This wall carries the right side of a delivery robot's locker cabinet: about 400 N downward, and two doors. From the floor at the robot's centre (x right, y rearward), its outer face is x = 199, between planes at y = -213.5 and 199. It stands on a plate at z = 377.3, over M8 posts at (175, -32) and (175, 170). Deck and shelf flanges are welded inside it at z = 513 to 555, 757 to 783 and 995 to 1,018. So is the leg of a portal that braces the cabinet sideways, at y = -48 to -28, z = 385 to 501. M4 hinge screws enter the front at x = 183, z = 550, 730, 820 and 1,000, driven straight from behind through a 6.35 mm steel bar. The bar is welded behind the front face from z = 532 to 1,018, spreads the doors' loads and has the threads for the front surround's M3 screws at x = 186, z = 640 and 910. A side cover is screwed on at y = -87 and 73, z = 645 and 905. Electronics stand on the same plate at y = -40 to 80, up to z = 423, and must be reachable through an opening at z = 390 to 480, y = -18 to 130. Rear panels take M3 screws at x = 185, z = 575, 610, 900 and 970. Keep it light; 1,000 a year.

One folded sheet can be wall, door frame and foot at once, which saves joints. I use 1.52 mm DC01, laser-cut with three bends, because it spot welds well to the decks.

The front and rear flanges turn inward to x = 178.5. They stiffen the tall edges and give the hinges and rear panels a face to screw to. The foot turns in by 37 mm and takes the two M8 screws.

Six windows lighten the wall by just under 1 kg. They keep clear of the deck flanges, and the 42 mm strips between them hold the side cover's screws. The narrowest section still has at least 150 x 1.52 = 228 mm², so 400 N gives under 2 MPa. A seventh window opens the way to the electronics.

The rear flange has a notch at each hinge height, so a straight key reaches the hinge screws from behind. Self-clinching M3 nuts in the same flange spare loose nuts.

The model, in CadQuery:

```python
"""Side panel right."""

import math

import cadquery as cq

WALL = 3
PANEL_T = 1.52
PLATE_T = 4.76
BEND_R = 2
CLEAR = {3: 3.4, 4: 4.5, 5: 5.5, 6: 6.6, 8: 9}  # clearance holes, ISO 273 medium
CLINCH = {3: (4.2, 6.3, 1.5), 4: (5.4, 7.9, 2), 6: (8.7, 11, 4)}  # self-clinching nuts: hole, body and height
CHASSIS_Z = 85
CHASSIS_TOP = CHASSIS_Z + PLATE_T
POST_L = 139
DECK_Z = CHASSIS_TOP + POST_L
DECK_TOP = DECK_Z + PLATE_T


def both(*spots):
    """These points and their mirror images left of the middle."""
    return [(side * x, *rest) for x, *rest in spots for side in (1, -1)]


def grid(x, y, dx, dy):
    """Four points, dx by dy apart, about (x, y)."""
    return [(x + i * dx / 2, y + j * dy / 2) for j in (-1, 1) for i in (1, -1)]


WAIST_POSTS = both((175, -32), (175, 170))
CRADLE_Z = DECK_TOP + POST_L
CRADLE_FLOOR = CRADLE_Z + PLATE_T
COLLAR_Z = 490
FACE_Y = -216.5
MID_Z = 775
FRAME_X, FRAME_BACK, FRAME_TOP, FRAME_LIP_X = 199, 199, 1018, 178.5
PANEL_WINDOWS = [(*span, *rise) for span in ((-175, -108), (-66, 52), (94, 168)) for rise in ((580, 735), (805, 970))]  # they lighten the frame
SERVICE_WINDOW = (-18, 130, 390, 480)  # to reach the electronics and their plugs
FRAME_FRONT = FACE_Y + WALL
LINER_Y = (FRAME_FRONT + FRAME_BACK) / 2
PAD_SCREWS = [(LINER_Y + y, MID_Z + h) for y, h in grid(0, 0, 160, 260)]
SURROUND_SCREWS = both((186, MID_Z - 135), (186, MID_Z + 135))
PLATE_SCREWS, BACK_SCREWS = both((185, 610), (185, 900)), both((185, 575), (185, 970))
PIVOT = (183, -226.5)
HINGES_H = (45, 225)
DOWN = (0, 0, -1)
LEFT = (-1, 0, 0)
BACK = (0, 1, 0)
FRONT = (0, -1, 0)


def across(y):
    """Workplane with x and z as its axes; it faces the front."""
    return cq.Workplane("XZ", origin=(0, y, 0))


def along(x):
    """Workplane with y and z as its axes; it faces right."""
    return cq.Workplane("YZ", origin=(x, 0, 0))


def window(u0, u1, v0, v1, r):
    """A rectangle between these limits, with round corners."""
    return (
        cq.Sketch()
        .push([((u0 + u1) / 2, (v0 + v1) / 2)])
        .rect(u1 - u0, v1 - v0)
        .reset()
        .vertices()
        .fillet(r)
        .reset()
    )


def flange(start, out, up, width, leg, t, r=BEND_R):
    """A square bend and its leg. It starts at a point of the sheet's inner face, in the middle of its width; leg is its height over that face."""
    s = math.sqrt(0.5)
    normal = cq.Vector(*out).cross(cq.Vector(*up))
    return (
        cq.Workplane(cq.Plane(origin=start, xDir=out, normal=normal))
        .moveTo(0, 0)
        .threePointArc((r * s, r - r * s), (r, r))
        .lineTo(r, leg)
        .lineTo(r + t, leg)
        .lineTo(r + t, r)
        .threePointArc(((r + t) * s, r - (r + t) * s), (0, -t))
        .close()
        .extrude(width / 2, both=True)
    )


inner, low = FRAME_X - PANEL_T, COLLAR_Z + 8
y0, y1, z0 = FRAME_FRONT + PANEL_T + BEND_R, FRAME_BACK - PANEL_T - BEND_R, CRADLE_FLOOR + PANEL_T + BEND_R

panel = (
    along(inner)
    .polyline([(y0 + 20, z0), (y1, z0), (y1, FRAME_TOP), (y0, FRAME_TOP), (y0, low), (y0 + 20, low)])
    .close()
    .extrude(PANEL_T)
    .edges("|X")
    .edges(cq.selectors.BoxSelector((inner - 1, y0 + 10, z0 - 1), (FRAME_X + 1, y1 + 1, low + 1)))
    .fillet(4)
)
panel = panel.cut(along(inner).pushPoints(PAD_SCREWS).circle(3.9 / 2).extrude(PANEL_T))
for limits in (*PANEL_WINDOWS, SERVICE_WINDOW):
    panel = panel.cut(along(inner).placeSketch(window(*limits, 20)).extrude(PANEL_T))

for y, out in ((y0, FRONT), (y1, BACK)):
    panel = panel.union(flange((inner, y, (low + FRAME_TOP) / 2), out, LEFT, FRAME_TOP - low, inner - FRAME_LIP_X, PANEL_T))
panel = panel.union(flange((inner, 5, z0), DOWN, LEFT, 370, 37, PANEL_T))

panel = panel.cut(
    cq.Workplane("XY", origin=(0, 0, CRADLE_FLOOR)).pushPoints(WAIST_POSTS[::2]).circle(CLEAR[8] / 2).extrude(PANEL_T)
)
hinge_rows = [MID_Z + row * h for row in (1, -1) for h in HINGES_H]
panel = panel.cut(
    across(FRAME_FRONT).pushPoints([(PIVOT[0], z) for z in hinge_rows]).circle(CLEAR[4] / 2).extrude(-PANEL_T)
)
for z in hinge_rows:  # notches for a straight driver on the hinge screws
    notch = window(FRAME_LIP_X - 10, PIVOT[0] + 7, z - 7, z + 7, 5)
    panel = panel.cut(across(FRAME_BACK).placeSketch(notch).extrude(PANEL_T))
panel = panel.cut(across(FRAME_FRONT).pushPoints(SURROUND_SCREWS[::2]).circle(3.9 / 2).extrude(-PANEL_T))
panel = panel.cut(
    across(FRAME_BACK).pushPoints([*PLATE_SCREWS[::2], *BACK_SCREWS[::2]]).circle(CLINCH[3][0] / 2).extrude(PANEL_T)
)

result = panel
```
